- Function: link a linear actuator's plastic rod eye to the two legs of a slide, so that the eye can tilt and is never clamped.
- Datum: outer face of the right leg, distances to the left.
- Legs: each 2 mm thick, outer faces at 0 and 36.3. Reamed holes: 4.5 mm in the right leg, 4.0 mm in the left.
- Rod eye: 8 mm wide, bore 4.25, in the middle. A loose spacer, 11.9 long with a 4.3 bore, lies on each side.
- Play in the feed direction shows directly in needle depth, so it must be small.
- Load: up to 50 N across the pin, both ways.
- Room: 6.8 mm outside each leg. But at the rear end of the stroke a sensor stands 0.7 mm off the right leg, from 6.5 mm above the pin's axis upward.
- It must come out for service from one side, once the slide is lifted out of the base.
- Splashes of saline; 10 a year.

Depth accuracy asks for close fits at three places, and removal from one side asks that they do not scrape past each other. So the pin is stepped: 4.48 mm in the right leg, 4.22 in the eye, 3.98 in the left leg. That leaves 0.02 mm in the legs and 0.03 in the eye.

All three are turned in one chucking, so they are concentric. Stainless 303 cuts cleanly and stands splashes that are soon rinsed off.

Taken as a beam over 34.3 mm between leg centres, 50 N gives 429 N mm. On the 4.22 mm journal that is 58 MPa. The eye sees 50 / (4.22 x 8) = 1.5 MPa.

A head 7 mm across and 1.5 thick stops the pin at the right, and passes 3 mm below the sensor. At the left a 3.2 mm groove takes a standard clip, with 0.15 mm of float so that the legs are not squeezed. The tip stands 2 mm out.

CAD program (FreeCAD, mm):

```python
"""Rod pin."""

from math import radians, tan
import FreeCAD as App
import Part
from FreeCAD import Vector

SLIP = 0.02  # the pin is this much smaller than its seats in the legs
LEAD_IN = 0.3
RAMP = tan(radians(30))  # of the ramps between the steps, and of the centre hole in the tip
EYE_BORE = 4.25
EYE_PIN_SEATS, EYE_PIN_JOURNAL, EYE_PIN_HEAD = (4.5, 4), EYE_BORE - 0.03, (7, 1.5)
EYE_PIN_FLOAT, EYE_PIN_TIP, EYE_PIN_CENTRE = 0.15, 1.2, 1.5
E_CLIP_D = 7
E_CLIP_GROOVE = (3.2, 0.65)
BLOCK_W = 32
KERB_X, LEG_PLAY = BLOCK_W / 2, 0.15
LEG_X = KERB_X + LEG_PLAY
LEG_T = 2
LEGS_W = 2 * (LEG_X + LEG_T)


def turned(profile):
    """A solid of revolution about z from its (radius, z) corners."""
    points = [Vector(r, 0, z) for r, z in profile]
    face = Part.Face(Part.makePolygon(points + points[:1]))
    return face.revolve(Vector(0, 0, 0), Vector(0, 0, 1), 360)


def ring(outside, bore, length):
    return Part.makeCylinder(outside / 2, length).cut(Part.makeCylinder(bore / 2, length))


def eye_pin_steps(width, cheek):
    """(radius, z) from the tip to the head, which bears at z = 0, for a fork of that width and thickness of cheek."""
    (large, small), journal = ((d - SLIP) / 2 for d in EYE_PIN_SEATS), EYE_PIN_JOURNAL / 2
    tip, first, second = -width - EYE_PIN_FLOAT - E_CLIP_GROOVE[1] - EYE_PIN_TIP, cheek - width + LEAD_IN, LEAD_IN - cheek
    return [
        (small - LEAD_IN, tip), (small, tip + LEAD_IN), (small, first - (journal - small) / RAMP), (journal, first),
        (journal, second - (large - journal) / RAMP), (large, second), (large, 0), (EYE_PIN_HEAD[0] / 2, 0), (EYE_PIN_HEAD[0] / 2, EYE_PIN_HEAD[1]),
    ]


width = LEGS_W
cheek = LEG_T

steps = eye_pin_steps(width, cheek)
tip = steps[0][1]
pin = turned([(0, tip + EYE_PIN_CENTRE / 2 / RAMP), (EYE_PIN_CENTRE / 2, tip), *steps, (0, EYE_PIN_HEAD[1])])
pin = pin.cut(ring(E_CLIP_D, *E_CLIP_GROOVE).translated(Vector(0, 0, tip + EYE_PIN_TIP)))

result = pin
Part.show(result)
```
